A rod crawler's side wall has a half-round opening of 34 mm radius, 10 mm deep, centred on the rod's axis in the box's seam. This part closes it down to a 30 mm steel rod without touching the rod in normal running. The rod carries scabs up to 1.5 mm high and can itself shift 2.5 mm away from the seam here. The wall has M3 threads on a 39 mm radius, at ±50° from the direction away from the seam. A spring bumper outside comes to rest on this part, in a plane 3 mm outside the wall, with less than 10 N. A switch nut 51 mm from the axis has corners that reach in to 44.6 mm. Hands lay the rod in, outdoors. Forty a year are needed for this rod size.

Rod and scab together need 2.5 + 1.5 = 4.0 mm away from the seam, but only the scab's 1.5 mm above and below. So the bore is a slot rather than a circle. Its 17 mm radius is centred 2.2 mm beyond the rod's axis, which gives 4.2 mm outward and 2 mm up and down.

I mill it from PET, which is kinder to paint than metal if the rod touches it while being laid in. A 1 mm chamfer at the outer mouth leads scabs through.

The spigot has a radius of 33.9 mm, for 0.1 mm of play in the wall. In PA6 that play wouldn't last outdoors: moisture from ordinary air makes it grow by about 0.7%, which is 0.24 mm on this radius, so the spigot would bind by 0.14 mm, and by more in the wet. PET is as kind to paint and grows by less than 0.2%, or 0.07 mm, so moisture doesn't use up the play. The 3 mm flange gives the bumper its resting plane. Its 44 mm radius surrounds the screw heads and stays 0.6 mm off the switch nut. The edge stops 0.3 mm short of the seam, so the liners never hold the box open.

CAD program (CadQuery, mm):

```python
"""Grip liner."""

import math
import cadquery as cq

CLEAR = {3: 3.4, 4: 4.5, 5: 5.5, 6: 6.6}  # clearance holes
ROD_D = 30
SIDE_T = 10
NOTCH_R = 34
LINER_FLANGE, LINER_T, LINER_LEAD, LINER_PLAY, LINER_SPLIT, LINER_SCREW_R, LINER_SCREW_ANGLE = 88, 3, 1, 0.1, 0.3, 39, 50
LINER_GAP = 2
GRIP_EASE = 2.2


def polar(radius, angle):
    return radius * math.cos(math.radians(angle)), radius * math.sin(math.radians(angle))


LINER_SCREWS = [polar(LINER_SCREW_R, s * LINER_SCREW_ANGLE) for s in (-1, 1)]


def rod_way(rod, ease):
    """The slot in which the rod passes a liner."""
    width = rod + 2 * LINER_GAP
    return cq.Workplane("XY").slot2D(2 * ease + width, width)


outer = NOTCH_R - LINER_PLAY  # milled from PET: in damp air PA6 grows by more than this play
other_half = (
    cq.Workplane("YZ", origin=(LINER_SPLIT, 0, 0))
    .rect(2 * LINER_FLANGE, 2 * LINER_FLANGE)
    .extrude(-LINER_FLANGE)
)

liner = (
    cq.Workplane("XY")
    .circle(LINER_FLANGE / 2)
    .extrude(-LINER_T)
    .union(cq.Workplane("XY").circle(outer).extrude(SIDE_T))
    .cut(rod_way(ROD_D, GRIP_EASE).extrude(SIDE_T, both=True))
    .faces("<Z")
    .edges()
    .filter(lambda e: e.Length() < LINER_FLANGE)  # the slot, not the rim
    .chamfer(LINER_LEAD)
    .cut(other_half)
    .copyWorkplane(cq.Workplane("XY"))
    .pushPoints(LINER_SCREWS)
    .hole(CLEAR[3])
)

result = liner
```
